Under a robot's flat wooden chassis, one piece should hold the 9 V battery and tidy up two neighbours. x runs back from the nose, y from the centreline, in mm.

- Battery: any 9 V block, 24.5 to 26.5 wide and 15.5 to 17.5 thick, lying flat, pushed in from the nose by hand and held without tools.
- Screws: M3 at (10, ±18.5), M2 at (55, 0).
- The M3 screws also clamp a 0.8 mm wire eye on each side, which would dent the wood. Each wire ends in an upright prong at (14.2, ±20.5), and the eye mustn't turn.
- Two motors, 21 across, have their axes at y = ±29, 12 below the chassis, and front ends at x = 15. They must not creep forward.
- Motor cradles start at y = ±17.8 from x = 16.5 to 37.5. Gearbox feet leave ±6.5 free behind x = 49.5.
- 20,000 a year.

The battery's size varies by 2 mm each way, so the clip has to spring. I stamp it from 0.4 mm stainless spring strip. Two walls 33 mm apart inside carry lips that lean in at 40° and press on the battery's lower corners. By estimate they press with 8 N on the smallest and 20 N on the largest. For that, each wall must be formed leaning 14° further in than the model shows, lip and all. The model has the walls upright, as the largest battery holds them; formed so, they would barely touch the largest and clear the smallest by 2 mm. The lips' front edges slope back, so the battery wedges them open as it goes in. The walls clear the cradles by 0.9 mm a side.

The same blank runs forward into two ears under the M3 screws. They give the wire eyes a steel seat, and a slot 2 by 1 mm in each takes the prong and stops it turning. Outside the ears, two arms fold down into catches 5.5 mm high at x = 14.7, which leaves the motors 0.3 mm to creep.

A tail 12.4 wide passes between the gearbox feet to the M2 screw, so three screws hold the clip.

The model, in FreeCAD:

```python
"""Battery clip, drawn as it stands on the largest battery. z runs down from the chassis's underside."""

import math

import FreeCAD as App
import Part
from FreeCAD import Vector

LEFT, RIGHT = -1, 1
SIDES = (LEFT, RIGHT)
M3_HOLE, M2_HOLE = 3.2, 2.2
FORK_SCREW = (10, 18.5)
CLIP_SCREW_X = 55
GRIP = 0.03  # the lips are drawn this far into the largest battery
FRAME_CORNER_R = 1.5
MOTOR_L = 25
MOTOR_X = 40
EYE_R = 2
PRONG_X = 14.2
BATTERY_W = 26.5
BATTERY_H = 17.5
BATTERY_R = 2.2
CLIP_T, CLIP_R, CLIP_INSIDE = 0.4, 2.4, 33
CLIP_X, CLIP_FLOOR_W, CLIP_TAIL_W, CLIP_END = (20.5, 37.5), 26, 12.4, 59
CLIP_LIP_ANGLE, CLIP_LIP_L = 40, 7
CLIP_RAMP_Z, CLIP_RAMP = 11.5, 1.4  # the lips' front edges slope back, and the battery wedges them open with 30 N at most
EAR_X, EAR_Y, PRONG_SLOT = (6.5, 16), 22, (2, 1)  # two ears lie under the M3 screws, as steel seats for the wire eyes
ARM_END, CATCH_Y, CATCH_H, CATCH_R, CATCH_PLAY = 12, (23.5, 27.5), 5.5, 1.6, 0.3  # each runs on to a catch in front of a motor's end cap


def span(limits):
    return limits[1] - limits[0]


def middle(limits):
    return (limits[0] + limits[1]) / 2


PRONGS = [(PRONG_X, side * (FORK_SCREW[1] + EYE_R)) for side in SIDES]


def folded(corners, thickness, radius, normal):
    """The section of a folded strip, from the corners of its middle line."""
    bend = radius + thickness / 2
    first = normal.cross((corners[1] - corners[0]).normalize())
    last = normal.cross((corners[-1] - corners[-2]).normalize())
    faces = []
    for offset in (-thickness / 2, thickness / 2):
        edges = []
        start = corners[0] + first * offset
        for before, corner, after in zip(corners, corners[1:], corners[2:]):
            u = (corner - before).normalize()
            v = (after - corner).normalize()
            half_turn = u.getAngle(v) / 2
            tangent = bend * math.tan(half_turn)
            centre = corner + (v - u).normalize() * (bend / math.cos(half_turn))
            a = corner - u * tangent + normal.cross(u) * offset
            b = corner + v * tangent + normal.cross(v) * offset
            crown = centre + (corner - centre).normalize() * (a - centre).Length
            edges += [Part.makeLine(start, a), Part.Arc(a, crown, b).toShape()]
            start = b
        edges.append(Part.makeLine(start, corners[-1] + last * offset))
        faces.append(edges)
    start_cap, end_cap = [
        Part.makeLine(end - across * (thickness / 2), end + across * (thickness / 2))
        for end, across in ((corners[0], first), (corners[-1], last))
    ]
    return Part.Face(Part.Wire(faces[0] + [end_cap] + faces[1][::-1] + [start_cap]))


def upstand(face_x, height, root_x, thickness, radius, y=0):
    """The section of a tab that is folded from the floor; face_x is the outside of its bend."""
    x = face_x + math.copysign(thickness / 2, root_x - face_x)
    corners = [Vector(x, y, height), Vector(x, y, thickness / 2), Vector(root_x, y, thickness / 2)]
    return folded(corners, thickness, radius, Vector(0, 1, 0))


def jaws(half_width, centre, radius, angle, length, thickness):
    """The corners of a channel whose lips lean in by the angle and press on a round of that centre and radius."""
    wall = half_width + thickness / 2
    lean = math.radians(angle)
    knee = centre[1] + (radius - GRIP + thickness / 2 - (wall - centre[0]) * math.cos(lean)) / math.sin(lean)
    half = [(wall, thickness / 2), (wall, knee), (wall - length * math.sin(lean), knee + length * math.cos(lean))]
    return [(-y, z) for y, z in half[::-1]] + half


def slot(x, y, length, width, height):
    """An upright slot along x, centred on x and y."""
    r = width / 2
    s = length / 2 - r
    edges = [
        Part.makeLine(Vector(x - s, y - r, 0), Vector(x + s, y - r, 0)),
        Part.Arc(Vector(x + s, y - r, 0), Vector(x + s + r, y, 0), Vector(x + s, y + r, 0)).toShape(),
        Part.makeLine(Vector(x + s, y + r, 0), Vector(x - s, y + r, 0)),
        Part.Arc(Vector(x - s, y + r, 0), Vector(x - s - r, y, 0), Vector(x - s, y - r, 0)).toShape(),
    ]
    return Part.Face(Part.Wire(edges)).extrude(Vector(0, 0, height))


CLIP = jaws(CLIP_INSIDE / 2, (BATTERY_W / 2 - BATTERY_R, CLIP_T + BATTERY_H - BATTERY_R), BATTERY_R, CLIP_LIP_ANGLE, CLIP_LIP_L, CLIP_T)
CATCH_X = MOTOR_X - MOTOR_L - CATCH_PLAY

channel = folded([Vector(CLIP_X[0], y, z) for y, z in CLIP], CLIP_T, CLIP_R, Vector(1, 0, 0))
channel = channel.extrude(Vector(span(CLIP_X), 0, 0))
ramp = [(CLIP_X[0], CLIP_RAMP_Z), (CLIP_X[0] + CLIP_RAMP * BATTERY_H, CLIP_RAMP_Z + BATTERY_H), (CLIP_X[0], CLIP_RAMP_Z + BATTERY_H)]
ramp = Part.Face(Part.makePolygon([Vector(x, -BATTERY_W, z) for x, z in ramp + ramp[:1]]))
channel = channel.cut(ramp.extrude(Vector(0, 2 * BATTERY_W, 0)))

# the arms, the ears, the floor, and a tail between the gearboxes' feet
plates = [
    Part.makeBox(end - EAR_X[0], width, CLIP_T, Vector(EAR_X[0], -width / 2, 0))
    for end, width in ((ARM_END, 2 * CATCH_Y[1]), (EAR_X[1], 2 * EAR_Y), (CLIP_X[1], CLIP_FLOOR_W), (CLIP_END, CLIP_TAIL_W))
]
floor = plates[0].multiFuse(plates[1:]).removeSplitter()
corners = [
    e for e in floor.Edges
    if abs(e.Length - CLIP_T) < 1e-5
    and min(abs(e.CenterOfMass.x - EAR_X[0]), abs(e.CenterOfMass.x - CLIP_END)) < 1e-5
]
floor = floor.makeFillet(FRAME_CORNER_R, corners)

catches = []
for side in SIDES:
    section = upstand(CATCH_X, CATCH_H, ARM_END, CLIP_T, CATCH_R, side * middle(CATCH_Y) - span(CATCH_Y) / 2)
    catches.append(section.extrude(Vector(0, span(CATCH_Y), 0)))
clip = floor.multiFuse([channel] + catches).removeSplitter()

holes = [Part.makeCylinder(M2_HOLE / 2, CLIP_T, Vector(CLIP_SCREW_X, 0, 0))]
holes += [Part.makeCylinder(M3_HOLE / 2, CLIP_T, Vector(FORK_SCREW[0], side * FORK_SCREW[1], 0)) for side in SIDES]
holes += [slot(x - (PRONG_SLOT[0] - PRONG_SLOT[1]) / 2, y, *PRONG_SLOT, CLIP_T) for x, y in PRONGS]
for hole in holes:
    clip = clip.cut(hole)

result = clip.removeSplitter()
Part.show(result)
```
